- Closes the open top of a folded steel tray that holds live battery parts. A hexagon key must open it for repair.
- Datum: z from the rim of the tray's walls, y from the front panel's back.
- Tray: 436.8 mm wide outside, its back at y 568.
- On each side wall, 6.6 mm below the rim: a round peg, 5.5 across and 1.5 high, at y 14, and tapped M3 holes at y 280 and 480.
- The panel's folded edge stands 0.4 mm above the rim.
- Vent slots in the tray's back begin 13.1 mm below the rim and must stay open.
- Top face: at most 2.8 mm above the rim. Width: at most 446 mm.
- The lid must be earthed through its fixings.
- Transport shock: 25.5 g. Nothing rests on it in use.
- 51,000 a year.

Only 2.8 mm is free above the rim, so the screws go in from the sides. The lid is a sheet of 1.21 mm DC01 with three skirts. Its top ends 2.4 mm above the rim, and its underside clears the panel's edge.

The front has no room for screws, so slots in the side skirts slide forward onto the pegs. They are 5.9 mm wide and open at the front. Four M3 screws in 3.4 mm holes then stop it from sliding back and hold the rear. The lid weighs about 2.6 kg, so 25.5 g gives 650 N. Toward the back, where the pegs do not hold, that is about 160 N for each screw.

The skirts are 15 mm deep. That covers the screw line, and the back skirt ends 0.5 mm above the vent slots. Inside, 0.4 mm a side is left over the bare tray, for coating and folding errors. The back skirt has the same 0.4 mm, with its inside at y 568.4. If it lay right on the tray's back, at y 568, two coats of about 0.08 mm would keep the lid 0.16 mm too far back, and the screws have only 0.2 mm of play in their holes, so a small folding error would keep them out. As it is, the coats leave 0.24 mm there for folding errors.

At 51,000 a year the blank is pierced and cut in a die. The back skirt is folded first, then the sides. Masked spots under the screws earth it.

The model, in OpenSCAD:

```openscad
// Lid. Cover of the tray. Its side skirts slide forward onto the tray's extruded pegs; its top lies at z = 0, 2.42 above the rim.

$fn = 96;

THIN = 1.21;
MEDIUM = 1.52;
CLEAR_3 = 3.4;
CASE_W = 440;
CASE_D = 568;
SEAM = 0.5;
LID_PLAY = 0.4; // between the back skirt and the tray's back, in bare metal
LID_SKIRT = 15;
LID_SCREW_DROP = 9;
LID_SCREW_Y = [280, 480];
LID_PEG_Y = 14;
LID_PEG_BORE = 4;
LID_PEG_D = LID_PEG_BORE + MEDIUM;

half = CASE_W / 2;
back = CASE_D + LID_PLAY + THIN;
relief = 2 * THIN + 1;
eps = 0.01;

// A rectangle to the left of and below the origin, its corner there rounded
module rounded(width, drop, r) {
    hull() {
        translate([-r, -r]) circle(r);
        translate([-width, -drop]) square([width, drop - r]);
        translate([-width, -drop]) square([width - r, drop]);
    }
}

// The section of a sheet with one bend: its outer corner is at the origin, the inside radius is t
module folded(width, drop, t) {
    difference() {
        rounded(width, drop, 2 * t);
        translate([-t, -t]) rounded(width, drop, t);
    }
}

// Extrudes a section in y and z across the width, centred on x = 0
module across(width) {
    rotate([90, 0, 90]) linear_extrude(width, center = true) children();
}

difference() {
    union() {
        translate([0, back - relief, 0])
            rotate([90, 0, 0])
                linear_extrude(back - relief - SEAM)
                    for (side = [0, 1])
                        mirror([side, 0])
                            translate([half, 0]) folded(half + eps, LID_SKIRT, THIN);

        // A third skirt laps the tray's back
        across(2 * (half - relief))
            translate([back, 0]) folded(2 * relief, LID_SKIRT, THIN);
    }

    across(CASE_W + 2 * eps) {
        for (y = LID_SCREW_Y)
            translate([y, -LID_SCREW_DROP]) circle(d = CLEAR_3);

        hull()
            for (y = [-LID_PEG_Y, LID_PEG_Y])
                translate([y, -LID_SCREW_DROP]) circle(d = LID_PEG_D + 0.4);
    }
}
```
